- Carries 1,240 N m at 73 rpm, in both directions, from a worm reducer to the final drive of a crawler track.
- Datum: the end face of the reducer's hollow shaft on the final drive's side.
- Hollow shaft: 50 mm bore, 90 mm outside, 200 mm long, with a 14 mm keyway. The key is 14 x 9 mm.
- Final drive: a floating sleeve with its mouth at 69 mm. Its internal teeth are module 2, 27 teeth, 25° pressure angle, and 36 mm deep.
- The two units are never quite in line, and the shaft must not load their bearings.
- It is drawn tight from the reducer's far end by an M16 bolt with a washer plate.
- Greased and enclosed. 120 a year.

Two units slightly out of line call for a shaft held firmly in one and floating in the other. This one is fixed in the hollow shaft. Its other end carries 27 external teeth, 30 mm wide with 0.2 mm of backlash, which can tilt a little in the sleeve.

It is turned from quenched and tempered 42CrMo4. The teeth are hobbed and surface hardened.

- A 58 mm collar bears on the hollow shaft's face. The far end stops 6 mm short inside the bore, so the M16 bolt pulls the collar home.
- The key is 180 mm long. Its force is 1,240 / 0.025 = 49.6 kN on 3.5 x 166 mm, or 85 MPa.
- Between collar and teeth the shaft necks to 46 mm. That lies below the 49 mm tooth root, so the hob runs out freely. Torsion there is 65 MPa.
- The teeth start 3 mm inside the mouth, which leaves 3 mm beyond them for float.

CAD program (FreeCAD, mm):

```python
"""Drive shaft. Turned from bar that is bought quenched and tempered. Only the reducer's hollow shaft carries it: its teeth float in the final drive's sleeve.
z runs along the shaft toward the final drive, from the track's centre; the brief's datum, the hollow shaft's end face, lies at z = -314 (QUILL_END)."""

import math
import FreeCAD as App
import Part
from FreeCAD import Vector

SLAB = 25.4
SLIP = 0.04  # a shaft under its hole where it is slid in
COARSE = {12: 1.75, 16: 2, 24: 3}  # thread pitches
FINAL_SPAN = 90
SPINDLE_L = 142
SHAFT_D, SHAFT_NECK_D, SHAFT_COLLAR_T, SHAFT_SHORT, KEY, KEY_L = 50, 46, 10, 6, (14, 9, 5.5), 180  # key: wide, high, sunk
SPLINE_MODULE, SPLINE_TEETH, SPLINE_ANGLE, SPLINE_W, SPLINE_SUNK, BACKLASH = 2, 27, 25, 30, 3, 0.2  # the final drive's gear coupling
SPLINE_R = SPLINE_MODULE * SPLINE_TEETH / 2
SHAFT_TAP_L = 30
REDUCER_X = -414
QUILL_L = 200
HUB_FACE = -SLAB / 2
SPINDLE_X = HUB_FACE - FINAL_SPAN
SPINDLE_END = SPINDLE_X - SPINDLE_L
QUILL_END = REDUCER_X + QUILL_L / 2
SHAFT_FROM, SHAFT_TO = QUILL_END - QUILL_L + SHAFT_SHORT, SPINDLE_END + SPLINE_SUNK + SPLINE_W
KEY_X = (SHAFT_FROM + QUILL_END) / 2


def section(*points):
    """The half section of a round piece about z. A point is (r, z), or (r, z, c) with its corner chamfered by c."""
    corners = []
    for k, point in enumerate(points):
        here = Vector(point[0], 0, point[1])
        if len(point) == 3:
            for end in (points[k - 1], points[(k + 1) % len(points)]):
                toward = Vector(end[0], 0, end[1]) - here
                toward.normalize()
                corners.append(here + toward * point[2])
        else:
            corners.append(here)
    return Part.Face(Part.makePolygon(corners + [corners[0]]))


def tapped(size, depth):
    """A blind tapped hole from z = 0 down: the thread, then the tap drill's run-out and point."""
    core, deep = (size - COARSE[size]) / 2, depth + 3 * COARSE[size]
    profile = section((0, 0), (size / 2, 0), (size / 2, -depth), (core, -depth), (core, -deep), (0, -deep - core * math.tan(math.radians(20))))
    return profile.revolve(Vector(0, 0, 0), Vector(0, 0, 1), 360)


def spline_outline(root, tip, thinner):
    """The involute teeth of the gear coupling, one of them centred on +x."""
    alpha = math.radians(SPLINE_ANGLE)

    def flank(side, r, tooth=0):
        a = math.acos(SPLINE_R * math.cos(alpha) / r)
        half = math.pi / 2 / SPLINE_TEETH - thinner / 2 / SPLINE_R + math.tan(alpha) - alpha - math.tan(a) + a
        turn = 2 * math.pi * tooth / SPLINE_TEETH + side * half
        return Vector(r * math.cos(turn), r * math.sin(turn), 0)

    edges = []
    for k in range(SPLINE_TEETH):
        edges += [
            Part.Arc(*(flank(-1, r, k) for r in (root, SPLINE_R, tip))).toShape(),
            Part.LineSegment(flank(-1, tip, k), flank(1, tip, k)).toShape(),
            Part.Arc(*(flank(1, r, k) for r in (tip, SPLINE_R, root))).toShape(),
            Part.LineSegment(flank(1, root, k), flank(-1, root, k + 1)).toShape(),
        ]
    return Part.Face(Part.Wire(edges))


def shaft_blank():
    r, tip, neck, collar = (SHAFT_D - SLIP) / 2, SPLINE_R + SPLINE_MODULE, SHAFT_NECK_D / 2, QUILL_END + SHAFT_COLLAR_T
    profile = section((0, SHAFT_FROM), (r, SHAFT_FROM, 1), (r, QUILL_END), (tip, QUILL_END), (tip, collar), (neck, collar, 2), (neck, SHAFT_TO - SPLINE_W, 2),
                      (tip, SHAFT_TO - SPLINE_W), (tip, SHAFT_TO, 1), (0, SHAFT_TO))
    # the seam goes to -x, into a gap between two teeth
    profile.rotate(Vector(0, 0, 0), Vector(0, 0, 1), 180)
    return profile.revolve(Vector(0, 0, 0), Vector(0, 0, 1), 360)


def keyway():
    x, w, h = SHAFT_D / 2 - KEY[2], KEY[0] / 2, (KEY_L - KEY[0]) / 2
    low, high = KEY_X - h, KEY_X + h
    outline = Part.Wire([
        Part.LineSegment(Vector(x, w, low), Vector(x, w, high)).toShape(),
        Part.Arc(Vector(x, w, high), Vector(x, 0, high + w), Vector(x, -w, high)).toShape(),
        Part.LineSegment(Vector(x, -w, high), Vector(x, -w, low)).toShape(),
        Part.Arc(Vector(x, -w, low), Vector(x, 0, low - w), Vector(x, w, low)).toShape(),
    ])
    return Part.Face(outline).extrude(Vector(KEY[1], 0, 0))


gap_l = SPLINE_W + 2
teeth = spline_outline(SPLINE_R - 1.25 * SPLINE_MODULE, SPLINE_R + 1.25 * SPLINE_MODULE, BACKLASH).extrude(Vector(0, 0, gap_l))
gaps = Part.makeCylinder(SPLINE_R + 2 * SPLINE_MODULE, gap_l).cut(teeth)
gaps.translate(Vector(0, 0, SHAFT_TO - gap_l))

tap = tapped(16, SHAFT_TAP_L)
tap.rotate(Vector(0, 0, 0), Vector(1, 0, 0), 180)
tap.translate(Vector(0, 0, SHAFT_FROM))

shaft = shaft_blank().cut(gaps).cut(keyway()).cut(tap)

result = shaft.removeSplitter()
Part.show(result)
```
